Stones and thick mud reach a wheel's shaft seal from the wheel side. Please design a guard that turns with the axle and keeps most of it off. z = 0 is the face of the axle's 60 mm collar, and z points to the wheel.

Beyond the collar the axle has a 50.04 mm ground seat. The wheel hub starts at z 6 and must not be touched. The fixed bearing housing ends at z -2, with a 108 mm outside diameter that is plain for well over 20 mm. The seal is inside its mouth.

The axle turns at 20 rpm, with up to 0.06 mm of end play. It stands in water and coal mud, and nobody will service the guard. Twelve a year.

A flat disc would leave a straight way in through the 2 mm gap at the housing's end. I add a skirt that reaches back over the housing, so mud has to travel along it and turn a corner.

The skirt is 12 mm long and covers 10 mm of the housing. Its 110 mm bore leaves 1 mm all round, which the small end play doesn't affect. At an outside diameter of 116 mm the skirt is 3 mm thick, enough for stones.

The disc is 4 mm thick and leaves 2 mm to the hub. Its 50 mm bore is a press fit on the 50.04 seat, and it is pushed up against the collar, so there is no screw to rust.

I turn it from 304 bar in one chucking. Bore and skirt then run true to each other, which the 1 mm gap needs.

The model, in CadQuery:

```python
"""Mud shield. Pressed on against the axle's collar, at z = 0."""

import cadquery as cq

HOUSING_D = 108
SHIELD_D, SHIELD_T, SHIELD_SKIRT, SHIELD_GAP = 116, 4, 12, 1  # its skirt makes a labyrinth with the housing's nose
HUB_BORE = 50


def half_section(steps):
    """The half section of a round piece about z, from its corners as (diameter, z)."""
    return cq.Workplane("XZ").polyline([(d / 2, z) for d, z in steps]).close()


SKIRT_BORE = HOUSING_D + 2 * SHIELD_GAP
SHIELD_OUTSIDE = [(SHIELD_D - 1, -SHIELD_SKIRT), (SHIELD_D, 0.5 - SHIELD_SKIRT), (SHIELD_D, SHIELD_T)]
SHIELD_INSIDE = [(SKIRT_BORE + 1, -SHIELD_SKIRT), (SKIRT_BORE, 0.5 - SHIELD_SKIRT), (SKIRT_BORE, 0), (HUB_BORE + 1, 0), (HUB_BORE, 0.5), (HUB_BORE, SHIELD_T)]

shield = half_section(SHIELD_OUTSIDE + SHIELD_INSIDE[::-1]).revolve(360, (0, 0, 0), (0, 1, 0))

result = shield
```
